Front or rear wall of a ventilated computer box under a drone. Datum: the wall's centre, x across, z up.

- Room between the neighbours: 76 mm wide, 36 mm high.
- Floor, 2 mm thick, and lid, 1.5 mm: each has two slots, 10.3 x 2.3 mm, at x = ±20, and a 2.9 mm hole at x = 0.
- Side walls, 2 mm thick: each has two slots, 6.3 mm high and 2.3 wide, at z = ±10, and a 2.9 mm hole at z = 0.
- The box must come apart and go together again many times with one hex key.
- In flight, up to 4 N pulls lid and floor apart at this wall.
- The computer inside gives off 7 W; air must pass freely, fingers must not.
- Two a year.

A flat wall that locates itself and holds its own nuts needs no brackets. It is laser-cut from 2 mm ABS, and the same cut makes tabs, nut seats and vents. Under the laser, ABS gives off styrene and some hydrogen cyanide, so it goes only to a shop that accepts ABS and extracts the fumes.

Tabs 10 mm wide at top and bottom, and 6 mm high at the sides, enter the neighbours' slots with 0.3 mm of play. They carry sideways loads.

At the middle of each edge is a T-slot, 8 mm deep: 2.8 mm wide for an M2.5 screw, and 5.3 mm where a nut lies 3 mm in from the edge. The nut cannot turn, so a hex key is enough. But the slot is open on both faces, and a nut can drop out once its screw is withdrawn: a dab of hot-melt glue, clear of the thread, must hold each nut before the box is first closed. At 4 N, the two lips shear over 2 x 3 x 2 = 12 mm², only 0.3 MPa.

Twelve vents, 25 x 2 mm, open about 590 mm² and keep fingers out. They stand in two groups of six, to leave the upper and lower T-slots whole.

CAD program (CadQuery, mm):

```python
"""End panel, drawn flat: y here is the wall's z, and the thickness runs from z = 0 to 2."""

import cadquery as cq

NUT_AF, NUT_H = 5, 2  # ISO 4032 M2.5
BOX_W = 80
BOX_H = 40
PANEL_T = 2
TAB_W = 10
TAB_X = 20
TAB_Z = 10
TAB_PLAY = 0.3
SIDE_TAB_W = 6
T_NUT = 3
T_DEPTH = 8
VENT_W, VENT_H, VENT_PITCH, VENT_FIRST, VENTS = 2, 25, 4.4, 5.5, 6
INNER_W, INNER_H = BOX_W - 2 * PANEL_T, BOX_H - 2 * PANEL_T


def t_slots():
    """The middle of each edge of the panel. x points into the panel."""
    return [
        cq.Location((-INNER_W / 2, 0, 0)),
        cq.Location((INNER_W / 2, 0, 0), (0, 0, 1), 180),
        cq.Location((0, -INNER_H / 2, 0), (0, 0, 1), 90),
        cq.Location((0, INNER_H / 2, 0), (0, 0, 1), -90),
    ]


def t_slot():
    """Room for a screw, and across it for its nut."""
    nut = cq.Workplane("XY", origin=(T_NUT, 0, 0)).box(
        NUT_H + TAB_PLAY, NUT_AF + TAB_PLAY, PANEL_T, centered=(False, True, False)
    )
    return cq.Workplane("XY").rect(2 * T_DEPTH, 2.8).extrude(PANEL_T).union(nut)


panel = (
    cq.Workplane("XY")
    .rect(INNER_W, INNER_H)
    .extrude(PANEL_T)
    .pushPoints([(-TAB_X, 0), (TAB_X, 0)])
    .rect(TAB_W, BOX_H)
    .extrude(PANEL_T)
    .pushPoints([(0, -TAB_Z), (0, TAB_Z)])
    .rect(BOX_W, SIDE_TAB_W)
    .extrude(PANEL_T)
    .pushPoints([(s * (VENT_FIRST + k * VENT_PITCH), 0) for s in (-1, 1) for k in range(VENTS)])
    .slot2D(VENT_H, VENT_W, 90)
    .cutBlind(PANEL_T)
)

slot = t_slot().val()
for place in t_slots():
    panel = panel.cut(cq.Workplane(obj=slot.moved(place)))

result = panel
```
